The pilot of a spray drone connects the battery at a socket on a landing leg, and pulls the same plug to make the machine safe. This part fixes the socket to the leg. The leg's axis is z, with z = 0 at the socket's middle.

- Leg: smooth aluminium tube, 20 mm outside, 1.5 mm wall, leaning 21°; it must not be drilled.
- Socket: body 20 × 40 mm with 4 mm corners, long side along the leg, pushed in square to the leg. Its 3 mm flange rests on this part and takes two 2.9 mm tapping screws at z ±24.5.
- Another clamp on the leg begins just below z +40.
- The plug is pushed and pulled by hand many times a day; the holder must not turn or slide.
- It must come off with hand tools.
- Drift, mud and rinsing water.
- 4,000 a year.

Since the leg can't be drilled, the holder grips it by friction. A 40 mm long collar with a slit about 2 mm wide is drawn shut by two M3 screws through a lug. The length steadies it against the plug's pull. With the two screws loose it slides off, once the leg is out of the clamp above.

The socket sits in a frame on the side away from the lug, its axis 24 mm from the leg's. That leaves nearly 4 mm of plastic between socket and tube and keeps the lever of the pull short. The frame is 14 mm deep with walls of about 3 mm, like the collar's, so the moulding cools evenly. Two 8 mm bosses with 2.3 mm holes take the tapping screws, and end at z ±28.5, clear of the next clamp.

I mould it in PA6-GF30, parted on its plane of symmetry, with a slide for the collar. The bore is then drilled to 20 mm for an even grip.

The model, in OpenSCAD:

```openscad
// Plug holder. z runs up the leg; the frame stands on the -x side.

$fn = 96;
eps = 0.01;

DRAFT = 1.0;       // mouldings
DEEP_DRAFT = 0.6;  // ribs and bores
LEG_D = 20;
COLLAR_R = 13;
COLLAR_HALF = 20;
COLLAR_ROUND = 0.8;
LUG_X = 17.5;
LUG_HALF = 4.5;
LUG_SCREWS = [-7, 7];
SLIT = 1.6;
PLUG_X = -24;
PLUG_HALF = [10, 20];
PLUG_SCREWS = [-24.5, 24.5];
HOLDER_HALF = 7;

// Local x, y, z become x, z, -y.
module along_y() {
    rotate([90, 0, 0]) children();
}

// A round boss both ways from a parting plane, with draft.
module parted_post(r, half, taper = DRAFT) {
    for (way = [0, 1])
        mirror([0, 0, way])
            cylinder(h = half, r1 = r, r2 = r - half * tan(taper));
}

// A block with round corners, both ways from a parting plane, with draft.
module parted(x0, x1, y0, y1, corner, half, taper = DRAFT) {
    for (way = [0, 1])
        mirror([0, 0, way])
            hull()
                for (x = [x0 + corner, x1 - corner], y = [y0 + corner, y1 - corner])
                    translate([x, y, 0])
                        cylinder(h = half, r1 = corner, r2 = corner - half * tan(taper));
}

module plug_plan(grow, half, taper) {
    x = PLUG_HALF[0] + grow;
    y = PLUG_HALF[1] + grow;
    translate([PLUG_X, 0, 0])
        parted(-x, x, -y, y, 4 + grow, half, taper);
}

// A collar along z with a lug on its +x side.
module leg_collar() {
    rotate_extrude()
        intersection() {
            offset(r = COLLAR_ROUND)
                square(2 * [COLLAR_R - COLLAR_ROUND, COLLAR_HALF - COLLAR_ROUND], center = true);
            translate([0, -COLLAR_HALF - 1])
                square([COLLAR_R + 1, 2 * COLLAR_HALF + 2]);
        }
    along_y()
        parted(8, LUG_X + 5, LUG_SCREWS[0] - 5.5, LUG_SCREWS[1] + 5.5, 4, LUG_HALF);
}

// The slit narrows on its way up.
module slit() {
    low = SLIT / 2 + 0.4 + eps * tan(DEEP_DRAFT);
    high = SLIT / 2 + 0.4 - (2 * COLLAR_HALF + eps) * tan(DEEP_DRAFT);
    z = COLLAR_HALF + eps;
    rotate([90, 0, 90])
        linear_extrude(LUG_X + 7)
            polygon([[-low, -z], [low, -z], [high, z], [-high, z]]);
}

// The collar's bore, its slit and the holes of the screws that draw it shut.
module leg_bore() {
    radius = LEG_D / 2;
    cylinder(h = 2 * (COLLAR_HALF + eps), r = radius, center = true);
    // flared mouth
    translate([0, 0, -COLLAR_HALF - eps])
        cylinder(h = 1 + eps, r1 = radius + 0.6 + 0.75 * eps, r2 = radius - 0.15);
    slit();
    along_y()
        for (z = LUG_SCREWS)
            translate([LUG_X, z, 0])
                cylinder(h = 2 * (LUG_HALF + eps), d = 3.4, center = true);
}

difference() {
    union() {
        leg_collar();
        along_y() {
            plug_plan(3, HOLDER_HALF, DRAFT);
            for (z = PLUG_SCREWS)
                translate([PLUG_X, z, 0])
                    parted_post(4, HOLDER_HALF);
        }
    }
    leg_bore();
    along_y() {
        plug_plan(0.1, HOLDER_HALF + 1, -DEEP_DRAFT);
        for (z = PLUG_SCREWS)
            translate([PLUG_X, z, 0])
                cylinder(h = 2 * (HOLDER_HALF + eps), d = 2.3, center = true);
    }
}
```
